The thrust of an actuator's screw, up to 1.3 kN toward the motor, leaves its bearing pair through the outer ring, and this part has to hold that ring in an aluminium housing. With the ring's rear face as zero and the motor in the positive direction, the ring is 16 mm outside with a 0.3 mm chamfer and 9.9 mm inside, and the housing is bored 19 mm around that face and tapped M20 x 1 from 0.5 to 6 mm. Two things turn inside: a nut measuring 11.5 mm over its corners, from 1 to 4 mm, and a coupling 16 mm in diameter that begins at 5 mm and may float 0.5 mm forward; the part is fitted from the motor's side, 3,000 a year, before the coupling and over the end of the screw, which carries the nut and reaches to 9.8 mm.

Space along the axis is the difficulty, since the coupling starts 5 mm behind the bearing. I make the part a threaded ring 6 mm long, flush with the end of the housing's thread, and hollow it for what turns inside.

A nose of 15.8 mm, 2 mm long, presses on the outer ring only. The contact, from 13.5 to 15.4 mm, is 43 mm², or 30 MPa at 1.3 kN. The M20 x 1 thread behind it engages by three full turns. The 13.5 mm bore passes the nut's corners with about 1 mm to spare. At the back, a recess 17 mm wide and 2 mm deep lets the coupling in, with 0.5 mm around it and 0.5 mm left when it has floated forward.

That recess thins the threaded wall, so I choose steel, in a free-cutting grade and blackened. Nose and thread are turned in one chucking. A 3 mm slot across the back takes the driver, which must be forked, with 12 mm between its prongs: the screw's end stands 3.8 mm out of the ring's back, and a plain blade would meet it.

The part in FreeCAD (millimetres):

```python
"""Bearing retainer."""

import FreeCAD as App
import Part
from FreeCAD import Vector

LEAD_IN = 0.5  # chamfer at both ends of the thread
SHOULDER_BORE = 13.5
RETAINER_THREAD, RETAINER_LENGTH, RETAINER_NOSE_D, RETAINER_NOSE = 20, 6, 15.8, 2
RETAINER_RECESS_D, RETAINER_RECESS, RETAINER_SLOT = 17, 2, 3

recess_floor = RETAINER_LENGTH - RETAINER_RECESS

# half section as (radius, z)
section = [
    (SHOULDER_BORE / 2, 0),
    (RETAINER_NOSE_D / 2, 0),
    (RETAINER_NOSE_D / 2, RETAINER_NOSE),
    (RETAINER_THREAD / 2 - LEAD_IN, RETAINER_NOSE),
    (RETAINER_THREAD / 2, RETAINER_NOSE + LEAD_IN),
    (RETAINER_THREAD / 2, RETAINER_LENGTH - LEAD_IN),
    (RETAINER_THREAD / 2 - LEAD_IN, RETAINER_LENGTH),
    (RETAINER_RECESS_D / 2, RETAINER_LENGTH),
    (RETAINER_RECESS_D / 2, recess_floor),
    (SHOULDER_BORE / 2, recess_floor),
]
profile = Part.Face(Part.makePolygon([Vector(r, 0, z) for r, z in section + section[:1]]))
retainer = profile.revolve(Vector(0, 0, 0), Vector(0, 0, 1), 360)

slot = Part.makeBox(
    2 * RETAINER_THREAD, RETAINER_SLOT, RETAINER_RECESS,
    Vector(-RETAINER_THREAD, -RETAINER_SLOT / 2, recess_floor),
)
retainer = retainer.cut(slot).removeSplitter()

result = retainer
Part.show(result)
```
